- The window of a hinged guard door, framed by slim aluminium profiles.
- Clear size inside the frame: 375 mm wide, 939 mm high.
- The frame's slots are 5 mm wide at the mouth and 6.35 mm deep, and narrow to 4.6 mm at the floor. They have no seals.
- The frame is screwed together round the pane, which then stands on the lower slot's floor.
- Opened and shut by hand many times a day; the operator must see the work through it.
- 400 a year.

The slot decides the thickness. A 5 mm sheet would jam in the mouth and never reach the floor, so I take 4 mm, which goes all the way down. It leaves 1 mm of play at the mouth, and the pane may rattle a little when the door is slammed. That is the price of leaving out seals.

Cast acrylic gives a clear view, and the laser leaves a clean edge. At 386 × 950 × 4 mm the pane weighs about 1.7 kg, light on the hinges.

It is 11 mm larger than the opening both ways. Standing on the lower floor, it still laps 4.65 mm into the upper slot and has 1.7 mm above it to grow. Acrylic outgrows the frame by about 0.045 mm per kelvin over this height, so that lasts for some 38 K.

The model, in FreeCAD:

```python
"""Door pane."""

import FreeCAD as App
import Part
from FreeCAD import Vector

HALF = 500  # half the width and half the depth
PROFILE = 40
SPAN = 2 * (HALF - 2 * PROFILE)  # between the posts
ROOF_Z = 1815
SILL_Z = 770
TOP_RAIL_Z = ROOF_Z - 20
DOOR_GAP = 3

STILE, PANE_LAP = 20, 5.5  # a pane stands on the lower slot's floor, and has room to grow in the others
GLAZED_H = TOP_RAIL_Z - SILL_Z - PROFILE - 2 * DOOR_GAP
STILES = (DOOR_GAP + STILE / 2, SPAN / 2 - 2 - STILE / 2)
DOOR_RAIL_L = STILES[1] - STILES[0] - STILE


def make_door_pane():
    width = DOOR_RAIL_L + 2 * PANE_LAP
    height = GLAZED_H - 2 * (STILE - PANE_LAP)
    return Part.makeBox(width, height, 4, Vector(-width / 2, -height / 2, -2))


result = make_door_pane()
Part.show(result)
```
